Right half of the gearbox that folds a toy car. Positions (y, z) are from the front axle, y rearward, z up; depth is to the right from the car's middle, where the lid joins at 0.

- Crank shaft at (54.5, 27.3), on a 6.8 mm collar; about 25 N
- 2 mm gear pins, fixed in the lid, at (68.1, 27.3), (67.3, 38.3) and (78.3, 36.9), ending at depth 18.4. Their wheels are 18.6 mm across, with outer faces at depth 11.7, 14.3 and 16.9
- Motor at (76.7, 47.8), face at depth 9.5, shaft end at 19
- 3 mm hinge pin through (81, 12.8); foot screw at y 36 on a seat at z 12
- Chest armour screwed from above at y 92, depth 16, z 60.5
- Lid screws, 2.3 mm: at (44.2, 16.3) and (52.3, 41) from this side, at (80, 24.6) from the lid
- Six leads, 0.8 to 1 mm thick, leave across the joint with the lid at (86.6, 29.2)

Hinge parts begin at depth 23. Greased gears, hair on the floor. 60,000 a year.

A half shell in ABS keeps hair out, and carries one end of the crank shaft and of each gear pin. The moulding alone is not closed: the motor's shaft ends in a 3 mm hole right through the floor, and the leads fill less than a fifth of their 4.4 x 4.8 mm notch. At assembly an 8 mm disc of polyester tape, 0.1 mm thick, is stuck over the shaft hole from outside, where the shaft ends 0.5 mm short of it; a moulded cap has no room, as the chest armour's wall stands at depth 20.3 just behind the hole. Once the lid is on, the notch is filled round the leads with hot-melt glue; it bridges the joint, and is peeled off before a repair. The shell's floor is 19.5 mm deep over the gears and steps back to 11.2 mm elsewhere.

Each gear runs against the end of a boss, with 0.2 mm of play. The wheels stand only 11 mm apart and reach 9.3 mm, so they pass 1.7 mm from the next pin's axis. A full 4.8 mm boss would foul them, and I cut those bosses open on that side.

The pins are held in the lid, so their blind holes here are 2.15 mm: the 0.15 mm of play lets the two mouldings close despite scatter. The collar runs in a 7 mm hole in the 1.6 mm floor; 25 N there is about 2.3 MPa.

A half lug sits on the hinge pin and a half foot under the screw, and the lid has the other halves. The foot is 2 mm thick and runs on under the case to y 46. If it ended at y 42, it would meet only the case's rounded corner, on a neck 0.9 mm thick. 25 N lengthwise at the crank puts 25 x 14.5 / 45 = 8 N on the foot screw, 5.7 mm from that neck: about 42 MPa over the 8 mm of both halves, where ABS yields. At the full 2 mm the stress is about 9 MPa. The lid's half of the foot must also run to y 46, and I ask its designer for that. The chest screw's pilot lies across the mould's opening and takes the only slide pin.

The model, in CadQuery:

```python
"""Gear case. x and y are the brief's y and z. It is drawn with depth along +z and mirrored at the end, so that depth runs along -z."""

import math
import cadquery as cq

WALL = 1.6
DRAFT = 1.0
PLAY = 0.2
PILOT = 1.8
CLEAR = 2.6
BOSS = 4.8
SHAFT, GEAR_PIN = 3.0, 2.0  # axles and hinge pins; ISO 2338 gear pins
HALF = 82  # from each axle to the fold hinge
FLAT = 9
HINGE = (HALF * math.cos(math.radians(FLAT)), HALF * math.sin(math.radians(FLAT)))  # (y, z) from the front axle
MODULE = 0.5
PINION = 8
WHEEL = 36
STAGE = MODULE * (PINION + WHEEL) / 2  # the play in the bores adds about 0.1
OUTPUT_MODULE, OUTPUT_PINION, OUTPUT_WHEEL = 0.8, 8, 26  # last gear stage, on the crank shaft: at most 19 N on a tooth
OUTPUT_STAGE = OUTPUT_MODULE * (OUTPUT_PINION + OUTPUT_WHEEL) / 2
GEARBOX_FOOT, FOOT_SEAT = (0, 36), 12
CRANK_AT = (54.5, 27.3)
TRAIN_ANGLES = (0, 94, -7, 98)  # from the crank to each pin in turn, and on to the motor
FOLD_MOTOR_TURN, FOLD_MOTOR_FACE = 29, -9.5
GEAR_LEVELS = (-11.7, -14.3, -16.9)
GEAR_PIN_FOOT = 18.4
CASE = [(40.8, 12.5, 3), (72, 15, 6), (84, 24, 4), (90.5, 34, 4), (96, 49, 3), (96, 60.5, 1.8), (80.5, 60.5, 3), (40.8, 38.5, 12)]
CASE_DEPTH = 19.5
CASE_STEP = 11.2
CASE_DEEP = [(60, 5), (110, 5), (110, 70), (54, 70), (56, 35, 3), (48, 31, 4), (48, 23, 4), (57, 20, 3)]
CASE_SCREWS = [(44.2, 16.3), (52.3, 41), (80, 24.6)]
CHEST_SCREWS, CASE_TOP, GEARBOX_NOTCH = (16, 92), 60.5, (86.6, 29.2)
COLLAR_JOURNAL = 6.8


def sin(degrees):
    return math.sin(math.radians(degrees))


def cos(degrees):
    return math.cos(math.radians(degrees))


def tan(degrees):
    return math.tan(math.radians(degrees))


def polar(radius, angle, centre=(0, 0)):
    return (centre[0] + radius * cos(angle), centre[1] + radius * sin(angle))


def rect(x0, x1, y0, y1, r=0):
    return [(x0, y0, r), (x1, y0, r), (x1, y1, r), (x0, y1, r)]


def outline(corners, inset=0.0, z=0.0):
    """A closed wire through corners (x, y) or (x, y, radius), moved inward by inset."""
    spots = [cq.Vector(c[0], c[1], z) for c in corners]
    hand = math.copysign(1, sum(a.cross(b).z for a, b in zip(spots, spots[1:] + spots[:1])))
    ends, edges = [], []
    for k, (spot, corner) in enumerate(zip(spots, corners)):
        come, go = (spot - spots[k - 1]).normalized(), (spots[(k + 1) % len(spots)] - spot).normalized()
        turn = math.atan2(come.cross(go).z, come.dot(go))
        spot = spot + cq.Vector(0, 0, hand).cross(come + go) * (inset / (1 + come.dot(go)))
        if len(corner) > 2 and corner[2]:
            r = max(corner[2] - inset * math.copysign(1, turn * hand), 0.1)
            reach = r * math.tan(abs(turn) / 2)
            ends.append((spot - come * reach, spot + (go - come).normalized() * (r / math.cos(turn / 2) - r), spot + go * reach))
        else:
            ends.append((spot,))
    for here, after in zip(ends, ends[1:] + ends[:1]):
        if len(here) > 1:
            edges.append(cq.Edge.makeThreePointArc(*here))
        if (after[0] - here[-1]).Length > 1e-5:
            edges.append(cq.Edge.makeLine(here[-1], after[0]))
    return cq.Wire.assembleEdges(edges)


def pad(corners, z0, z1, draft=DRAFT, inset=0.0):
    """The outline at z0, drawn to z1; it narrows on the way by the draft."""
    return cq.Solid.makeLoft([outline(corners, inset, z0), outline(corners, inset + abs(z1 - z0) * tan(draft), z1)], True)


def rod(start, end, d, draft=0.0):
    """A cylinder of diameter d at start; with draft it narrows toward its end."""
    start = cq.Vector(*start)
    way = cq.Vector(*end) - start
    if draft:
        return cq.Solid.makeCone(d / 2, d / 2 - way.Length * tan(draft), way.Length, start, way)
    return cq.Solid.makeCylinder(d / 2, way.Length, start, way)


def post(at, d, z0, z1, draft=0.6):
    return rod((*at, z0), (*at, z1), d, draft)


def bore(at, d, z0, z1):
    return post(at, d, z0, z1, 0)


def boss(at, tip, root, d=BOSS):
    """A boss of diameter d at its tip, which thickens toward its root."""
    return post(at, d, tip, root, -0.6)


def rib(x0, x1, y0, y1, tip, root):
    return pad(rect(x0, x1, y0, y1), tip, root, -0.6)


def pilot(at, mouth, end):
    return post(at, PILOT + 0.05, mouth, end, 0.55)


def clearance(at, narrow, wide, d=CLEAR):
    return post(at, d, narrow, wide, -0.6)


def group(*shapes):
    """Several shapes on one workplane, to join or cut together."""
    return cq.Workplane().newObject(shapes)


def turned(shape, angle, at):
    """The shape turned about z, then moved to its place."""
    return shape.rotate(cq.Vector(0, 0, 0), cq.Vector(0, 0, 1), angle).translate(cq.Vector(*at, 0))


def bearing(start, end):
    return math.degrees(math.atan2(end[1] - start[1], end[0] - start[0]))


def train():
    """The crank's centre, the three gear pins and the motor."""
    spots = [CRANK_AT]
    for reach, angle in zip((OUTPUT_STAGE, STAGE, STAGE, STAGE), TRAIN_ANGLES):
        spots.append(polar(reach, angle, spots[-1]))
    return spots


def case_half(step, tower, inset=0.0):
    floor = -1 if inset else 0
    reach = (
        cq.Workplane(origin=(0, 0, floor))
        .box(120, 80, step - inset - floor, centered=False)
        .union(group(pad(tower, floor, 25, 0.6, inset)))
    )
    return group(pad(CASE, floor, CASE_DEPTH - inset, 0.6, inset)).intersect(reach)


def case_fittings():
    """Half of the lug on the hinge pin, and half of the foot, which runs on under the case past its rounded corner."""
    y, z = HINGE
    return group(
        pad([(y - 4, z - 4, 3.9), (y + 4, z - 4, 3.9), (y + 4, 25.5), (y - 4, 19.5)], 0, 4),
        pad(rect(GEARBOX_FOOT[1] - 3.5, 46, FOOT_SEAT, FOOT_SEAT + 2), 0, 4, 0.6),
    )


def chest_boss():
    return rib(CHEST_SCREWS[1] - 2.4, 100, CASE_TOP - 7.5, 65, CHEST_SCREWS[0] - 2.4, 25)


def chest_pilot():
    x, y = CHEST_SCREWS
    return rod((y, CASE_TOP + 1, x), (y, CASE_TOP - 8.5, x), PILOT + 0.05, 0.55)


def case_holes():
    notch = cq.Workplane(origin=(0, 0, -1)).rect(4.4, 5).extrude(3.4).val()
    return [
        clearance(HINGE, -1, 5, SHAFT + 0.14),
        rod((GEARBOX_FOOT[1], 5, 0), (GEARBOX_FOOT[1], 15, 0), CLEAR),
        chest_pilot(),
        turned(notch, 58, GEARBOX_NOTCH),
    ]


crank, *pins, motor = train()
floor = CASE_DEPTH - WALL

thrust = [boss(pin, -level + PLAY, 25) for pin, level in zip(pins, GEAR_LEVELS)]
for k, (pin, other, level) in enumerate(zip(pins, pins[1:], GEAR_LEVELS[1:])):  # the next wheel passes so close that the boss is open on that side
    mouth = turned(rib(0, 3, -0.8, 0.8, 0.3 - level, 0), bearing(pin, other), pin)
    thrust[k] = thrust[k].cut(post(other, 19.4, 0.3 - level, 0, -0.55), mouth)
rests = [turned(rib(-1, 1, 6, 11, -FOLD_MOTOR_FACE + 0.1, 25), FOLD_MOTOR_TURN + turn, motor) for turn in (0, -80)]
cavity = case_half(CASE_STEP, CASE_DEEP, WALL).cut(
    group(*(boss(at, 0, 25) for at in CASE_SCREWS), chest_boss(), *thrust, *rests)
)

case = (
    case_half(CASE_STEP, CASE_DEEP)
    .union(case_fittings())
    .cut(cavity)
    .cut(
        group(
            *case_holes(),
            *(bore(pin, GEAR_PIN + 0.15, 9, GEAR_PIN_FOOT + 0.1) for pin in pins),
            bore(motor, 3, floor - 1, 25),
            bore(crank, COLLAR_JOURNAL + PLAY, floor - 1, 25),
        )
    )  # at assembly tape closes the motor shaft's hole, and hot-melt glue the leads' notch
    .cut(group(clearance(CASE_SCREWS[0], 0, 25), clearance(CASE_SCREWS[1], 0, 25), pilot(CASE_SCREWS[2], 0, 14)))
    .mirror("XY")
)

result = case
```
